This cover closes the service hatch in the back of a prosthetic forearm. LEDs shine inside the forearm and must not show through here.

Coordinates are x along the arm, y toward the back, z across, in mm.
- The outside continues the forearm's faceted skin, the convex hull of (21, 26, ±11), (21, 11, ±26), (70, 38, ±18), (70, 15, 41), (88, 16, -45), (190, 46, ±20), (190, 18, 48), (205, 19, -51), (230, 46, ±20) and (246, 17, ±53).
- The opening runs from x = 52 to 200, with a flat seat at y = 21.
- Each long side has a lip that starts 0.8 under the skin at the seat and rises outward at 45°.
- M3 inserts lie in the seat at (64, ±23) and (184, ±39) in x, z. Their positions scatter from print to print.
- People lean the arm on tables.
- Sweat and light rain; 60 a year.

The skin has to run on without a step and the screws stand 120 mm apart, so I sinter the cover in PA12, which takes the facets directly without a tool.

The wall is 3 mm. Two ribs, 2 mm wide and standing 3 mm inward, cross it at x = 100 and 150, because the facets are long and get leaned on. The long edges slope at 45° like the lips, so cover and lip meet the skin squarely and neither ends in a feather edge. These edges have 0.2 mm of play and locate the cover. The ends have 0.4 mm, since length scatters more.

The holes are 3.6 mm for M3 to absorb the scatter between inserts. Posts 9.4 mm across reach down to the seat and leave 2 mm of nylon under each head. With 3.5 mm there, a cap head, which is 3 mm high, would be sunk at x = 64 but not at x = 184: the skin slopes away and is only 5.5 mm (z = 39) and 7.4 mm (z = -39) above the seat at the screw's axis, so the heads' outer edges would stand out by about 2.5 and 1 mm and bear on the table. So all four screws are M3 × 6 with button heads (ISO 7380), 1.65 mm high; these lie under the skin and reach 4 mm into the inserts. The inside is painted dark to stop the LEDs showing through.

The part in FreeCAD (millimetres):

```python
"""Forearm cover."""

import math
import FreeCAD as App
import Part
from FreeCAD import Vector

LAND = 0.8  # the thinnest wall or edge in sintered nylon
LARGE_HEAD = 6.2
COARSE_CLEAR = 3.6  # ISO 273 coarse, for M3 screws that stand far apart
WALL = 3
HULL = [(21, -26, 10), (21, -11, 26), (21, 11, 26), (21, 26, 11), (21, 26, -11), (21, 11, -26), (21, -11, -26), (21, -26, -11),
        (70, -31, 18), (70, -12, 41), (70, 15, 41), (70, 38, 18), (70, 38, -18), (88, 16, -45), (88, -16, -43), (70, -34, -20),
        (190, -26, 44), (190, 18, 48), (190, 46, 20), (190, 46, -20), (205, 19, -51), (205, -21, -51), (186, -46, -22),
        (214, -21, 47.5), (217, -47, -6), (232, -26, 38.5), (229, -35, -44), (230, 46, 20), (230, 46, -20),
        (246, -17, 53), (246, 17, 53), (246, 17, -53), (246, -17, -53),
        (260, -17, 53), (260, 17, 53), (260, 17, -53), (260, -17, -53), (260, -35, -44), (260, -47, -6), (260, 46, 20), (260, 46, -20)]
HATCH_X, HATCH_Y, HATCH_SCREWS = (52, 200), 21, [(64, 23), (64, -23), (184, 39), (184, -39)]
HATCH_END_GAP, HATCH_SIDE_GAP = 0.4, 0.2  # the cover's room at each end, and at the lips that locate its long edges
Y = Vector(0, 1, 0)
FLAT = 1e-5  # corners this near a plane lie on it


def block(x0, x1, y0, y1, z0, z1):
    return Part.makeBox(x1 - x0, y1 - y0, z1 - z0, Vector(x0, y0, z0))


def post(x, z, diameter, start, end):
    """A cylinder along Y, from the hatch's seat."""
    return Part.makeCylinder(diameter / 2, end - start, Vector(x, HATCH_Y + start, z), Y)


def faceted(corners):
    """The convex solid around some corners."""
    faces, seen = [], set()
    count = len(corners)
    for i in range(count):
        for j in range(i + 1, count):
            for k in range(j + 1, count):
                a = corners[i]
                normal = (corners[j] - a).cross(corners[k] - a)
                if normal.Length < 1e-6:
                    continue
                normal.normalize()
                heights = [(corner - a).dot(normal) for corner in corners]
                if max(heights) > FLAT and min(heights) < -FLAT:
                    continue  # the plane runs through the solid
                members = tuple(n for n in range(count) if abs(heights[n]) <= FLAT)
                if members in seen:
                    continue
                seen.add(members)
                ring = [corners[n] for n in members]
                center = Vector()
                for corner in ring:
                    center = center + corner * (1 / len(ring))
                u = (ring[0] - center).normalize()
                v = normal.cross(u)
                ring.sort(key=lambda corner: math.atan2((corner - center).dot(v), (corner - center).dot(u)))
                faces.append(Part.Face(Part.makePolygon(ring + ring[:1])))
    return Part.makeSolid(Part.makeShell(faces))


def inset(solid, wall):
    """The room inside a faceted solid."""
    room = solid
    for face in solid.Faces:
        normal = face.normalAt(0, 0)
        outside = Part.makeBox(600, 600, 300, Vector(-300, -300, 0))
        outside.Placement = App.Placement(face.CenterOfMass - normal * wall, App.Rotation(Vector(0, 0, 1), normal))
        room = room.cut(outside)
    return room


hull = faceted([Vector(*corner) for corner in HULL])


def hatch_corners(wall, y):
    """The corners of the hull's section at y, this far under its skin, along the hatch."""
    part = inset(hull, wall).common(block(*HATCH_X, y, 60, -60, 60))
    section = min(part.Faces, key=lambda face: face.CenterOfMass.y)
    return [Vector(vertex.X, y, vertex.Z) for vertex in section.Vertexes]


def hatch(gap):
    """The cover's room: a flat seat, with a lip at each side that meets the skin squarely."""
    return faceted([corner + Vector(0, 1, math.copysign(1, corner.z)) * rise
                    for corner in hatch_corners(LAND + gap, HATCH_Y) for rise in (0, 30)])


under_skin = inset(hull, 1)
rib_room = inset(hull, 6)

cover = hull.common(block(HATCH_X[0] + HATCH_END_GAP, HATCH_X[1] - HATCH_END_GAP, HATCH_Y, 60, -60, 60))
cover = cover.cut(inset(hull, WALL))
for x in (100, 150):  # ribs
    cover = cover.fuse(under_skin.common(block(x, x + 2, HATCH_Y, 60, -60, 60)).cut(rib_room))
for x, z in HATCH_SCREWS:
    cover = cover.fuse(post(x, z, 9.4, 0, 30).common(under_skin))
    cover = cover.cut(post(x, z, COARSE_CLEAR, 0, 4))
    cover = cover.cut(post(x, z, LARGE_HEAD, 2, 30))  # so deep that button heads lie under the sloping skin
cover = cover.common(hatch(HATCH_SIDE_GAP))

result = cover.removeSplitter()
Part.show(result)
```
